A robot's waist motor hangs shaft down over a gear room. Your part joins the cast pedestal to the motor's adapter and holds the pinion in mesh.

Datum: the pedestal's top face and bore axis. The pedestal is 100 mm across, with a 74 mm bore and six M6 threads on an 87 mm circle, the first at 30 degrees. The adapter above is 150 mm square. It has a spigot of 110 mm diameter and 4 mm height, and four M6 screws on a 188 mm circle at 45 degrees. The pinion, 62 mm over its teeth, is lowered through with the motor.

The motor weighs 13 kg and peaks at 29 N m. The teeth then push sideways with about 1 kN, 71 mm below the datum. Grease lies underneath and dust above. We need 300 a year.

Two screw circles of very different size have to meet on one axis, so the part is a plate with a fit on each face. Below, a spigot of 73.92 mm, 5 mm high, enters the pedestal. Above, a 110 mm recess, 4.5 mm deep, takes the adapter. The fits centre the motor, and friction under the clamped screws holds the tooth force. Liquid gasket on both joint faces keeps the grease in and the dust out.

The six pedestal screws sit in the recess floor, sunk 6.5 mm so that the adapter passes over their heads. With 5 mm left under the heads, this gives the thickness: 4.5 + 6.5 + 5 = 16 mm. The middle is open at 65 mm, 1.5 mm clear of the pinion all round.

The plate is 148 mm square, which puts the four M6 threads 7.5 mm from its edges. I mill it from C45 plate on both sides and paint it with the fits, joint faces and threads masked: a coat of 0.05 mm would make the spigot 74.02 mm, too big for its bore. Steel lets those threads take full torque.

The model, in CadQuery:

```python
"""Waist motor plate."""

import cadquery as cq

LEAD_IN = 0.5
PLAY = 0.08
CLEARANCE = {3: 3.4, 4: 4.5, 5: 5.5, 6: 6.6, 8: 9, 10: 11, 12: 13.5, 16: 17.5}
COUNTERBORE = {3: 6.5, 4: 8, 5: 10, 6: 11, 8: 15, 10: 18, 12: 20, 16: 26}

WAIST_MOTOR_PILOT = 110
MOTOR_PILOT_H = 4
PEDESTAL_BORE = 74
PEDESTAL_PCD = 87
MOTOR_PLATE_T, MOTOR_PLATE_BORE = 16, 65
WAIST_ADAPTER_PCD = 188

MOTOR_PLATE_SPIGOT = (PEDESTAL_BORE - PLAY, 5)
MOTOR_PLATE_FLOOR = MOTOR_PLATE_T - MOTOR_PILOT_H - 0.5

top = cq.Workplane("XY", origin=(0, 0, MOTOR_PLATE_T))
floor = cq.Workplane("XY", origin=(0, 0, MOTOR_PLATE_FLOOR))

spigot_d, spigot_h = MOTOR_PLATE_SPIGOT
spigot = (
    cq.Workplane("XY")
    .circle(spigot_d / 2)
    .extrude(-spigot_h)
    .faces("<Z")
    .chamfer(LEAD_IN)
)

result = (
    cq.Workplane("XY")
    .box(148, 148, MOTOR_PLATE_T, centered=(True, True, False))
    .edges("|Z")
    .fillet(8)
    .union(spigot)
    # adapter pilot
    .copyWorkplane(top)
    .circle(WAIST_MOTOR_PILOT / 2)
    .cutBlind(MOTOR_PLATE_FLOOR - MOTOR_PLATE_T)
    .faces(">Z")
    .edges("%CIRCLE")
    .edges(cq.selectors.RadiusNthSelector(-1))
    .chamfer(LEAD_IN)
    # way for the pinion
    .copyWorkplane(floor)
    .hole(MOTOR_PLATE_BORE)
    # plate screws
    .copyWorkplane(floor)
    .polarArray(PEDESTAL_PCD / 2, 30, 360, 6)
    .cboreHole(CLEARANCE[6], COUNTERBORE[6], 6.5)
    # adapter screws
    .copyWorkplane(top)
    .polarArray(WAIST_ADAPTER_PCD / 2, 45, 360, 4)
    .hole(6)
)
```
